At the outlet end of a mains cord, a rigid body has to hold three brass blades and cover them as they go in over the outlet's 28 x 20 mm boss. From the middle of its mouth, blades 6 mm wide and 2 thick lie 6.5 to either side and 4 down, and at the centre 4 up; they project 15.5 mm (earth 18.5) from the surface that stops the boss, have a 2 mm hole 1.5 mm behind it and stay full width to 8 mm behind it, then narrow to 4 mm wide tags that end 15 mm behind it, where wires are later welded on. It may be 36 x 27 mm across, a soft PVC grip 29 x 21 mm is moulded on behind in two shots and must not come off under 133 N, and the yearly number is 200,000.

Thin walls round an open mouth need a stiff plastic, and the blades are live, so this is flame-retardant PBT with 30% glass, injection moulded round the blades. Plastic through their holes locks them.

The recess is 29 x 21 mm at its floor, 0.5 mm a side round the boss, and opens with 0.6° of draft. At 19.5 mm deep it covers the earth blade's tip by 1 mm. Walls of 1.5 mm make the rim 32.4 x 24.4 mm.

Behind the 3 mm floor stands a collar of 25 x 16 mm, 5 mm long. Wells round the blades keep its walls even, with 1.5 mm barriers between poles. Two ridges, 18 mm wide and 1 mm high, hold the grip: 133 / (2 x 18 x 1) = 3.7 MPa of bearing on the PVC. Four ports of 2.4 x 6 mm let the two shots fuse through the collar. Ridges and ports need slides in the tool.

CAD program (FreeCAD, mm):

```python
"""C20 shroud."""

import FreeCAD as App
import Part
from FreeCAD import Vector
from math import radians, sqrt, tan

DRAFT = 1  # the collar's ports, which narrow inwards
FINE_DRAFT = 0.6  # recess, outside, collar and wells, along x
EDGE_R = 0.5
RECESS_W, RECESS_H, RECESS_R, RECESS_DEPTH = 29, 21, 2.2, 19.5
C20_POLES = {"line": (6.5, -4), "neutral": (-6.5, -4), "earth": (0, 4)}
BLADE_W, BLADE_T = 6, 2  # the pins of a C20
SHROUD_WALL, SHROUD_L = 1.5, 22.5
FLOOR = SHROUD_L - RECESS_DEPTH
MOUTH_DRAFT = RECESS_DEPTH * tan(radians(FINE_DRAFT))
KEY_HOLE = 2  # the shroud's floor runs through it
COLLAR_W, COLLAR_H, COLLAR_L, COLLAR_R = 25, 16, 5, 2.5
RIDGE, RIDGE_W, RIDGE_T = 1, 18, 1.5  # they key the overmould
PORT_X, PORT_L, PORT_W, PORT_PITCH = 24.4, 2.4, 6, 11  # through the collar: both shots fuse there, and lock the grip on
COLLAR_END = SHROUD_L + COLLAR_L


def across(shape, x):
    """Stand a shape on the plane across an end at x; its axes are y and z."""
    shape.Placement = App.Placement(Vector(x, 0, 0), App.Rotation(Vector(1, 1, 1), 120))
    return shape


def outline(left, bottom, right, top, radii, height):
    """A rectangle at a height, with a radius for each corner, anticlockwise from the bottom left."""
    corners = [
        Vector(left, bottom, height),
        Vector(right, bottom, height),
        Vector(right, top, height),
        Vector(left, top, height),
    ]
    ways = [Vector(1, 0, 0), Vector(0, 1, 0), Vector(-1, 0, 0), Vector(0, -1, 0)]
    edges = []
    for i in range(4):
        corner, r = corners[i], radii[i]
        before, after = ways[i - 1], ways[i]
        start = corner + after * r
        if r > 0:
            centre = corner + (after - before) * r
            middle = centre + (before - after) * (r / sqrt(2))
            edges.append(Part.Arc(corner - before * r, middle, start).toShape())
        end = corners[(i + 1) % 4] - after * radii[(i + 1) % 4]
        edges.append(Part.LineSegment(start, end).toShape())
    return Part.Wire(edges)


def drafted_block(left, bottom, right, top, radii, length, draft=FINE_DRAFT):
    """A block that runs along z from the origin and narrows on all sides."""
    inset = abs(length) * tan(radians(draft))
    far_radii = [max(r - inset, 0) for r in radii]
    near = outline(left, bottom, right, top, radii, 0)
    far = outline(left + inset, bottom + inset, right - inset, top - inset, far_radii, length)
    return Part.makeLoft([near, far], True, True)


def rounded_block(width, height, radius, length):
    return drafted_block(-width / 2, -height / 2, width / 2, height / 2, [radius] * 4, length)


def blade_slot(y, z):
    """A blade's way through the floor, round the key."""
    x = RECESS_DEPTH + FLOOR / 2
    slot = Part.makeBox(2 * FLOOR, BLADE_W, BLADE_T, Vector(x - FLOOR, y - BLADE_W / 2, z - BLADE_T / 2))
    return slot.cut(Part.makeCylinder(KEY_HOLE / 2, BLADE_T, Vector(x, y, z - BLADE_T / 2)))


def recess(wall=0, depth=RECESS_DEPTH):
    """The drafted recess, or what lies within a wall round it."""
    grow = 2 * (MOUTH_DRAFT + wall)
    return across(rounded_block(RECESS_W + grow, RECESS_H + grow, RECESS_R + wall, depth), 0)


def collar_block():
    return across(rounded_block(COLLAR_W, COLLAR_H, COLLAR_R, COLLAR_L), SHROUD_L)


def collar_wells():
    """One round each blade's tail, with barriers between them."""
    y = COLLAR_W / 2 - SHROUD_WALL
    z = COLLAR_H / 2 - SHROUD_WALL
    r = COLLAR_R - SHROUD_WALL
    barrier = SHROUD_WALL / 2
    wells = [
        drafted_block(-y, barrier, y, z, [0, 0, r, r], -COLLAR_L),
        drafted_block(-y, -z, -barrier, -barrier, [r, 0, 0, 0], -COLLAR_L),
        drafted_block(barrier, -z, y, -barrier, [0, r, 0, 0], -COLLAR_L),
    ]
    return [across(well, COLLAR_END) for well in wells]


def collar_ports():
    """Two through the top of the collar and two through its bottom."""
    ports = []
    for y in (-PORT_PITCH / 2, PORT_PITCH / 2):
        port = drafted_block(
            -PORT_L / 2, -PORT_W / 2, PORT_L / 2, PORT_W / 2, [0] * 4, -1.5 * SHROUD_WALL, DRAFT
        )
        port.translate(Vector(PORT_X, y, COLLAR_H / 2))
        ports += [port, port.rotated(Vector(0, 0, 0), Vector(1, 0, 0), 180)]
    return ports


def make_c20_shroud():
    ridge_h = COLLAR_H + 2 * RIDGE
    ridge = Part.makeBox(RIDGE_T, RIDGE_W, ridge_h, Vector(COLLAR_END - RIDGE_T, -RIDGE_W / 2, -ridge_h / 2))
    shroud = recess(SHROUD_WALL, SHROUD_L).cut(recess())
    end_edges = [
        edge
        for edge in shroud.Edges
        if any(all(abs(v.X - x) < 1e-4 for v in edge.Vertexes) for x in (0, SHROUD_L))
    ]
    shroud = shroud.makeFillet(EDGE_R, end_edges)
    shroud = shroud.fuse(collar_block()).fuse(ridge).removeSplitter()
    for tool in collar_wells() + collar_ports():
        shroud = shroud.cut(tool)
    for y, z in C20_POLES.values():
        shroud = shroud.cut(blade_slot(y, z))
    return shroud.removeSplitter()


result = make_c20_shroud()
Part.show(result)
```
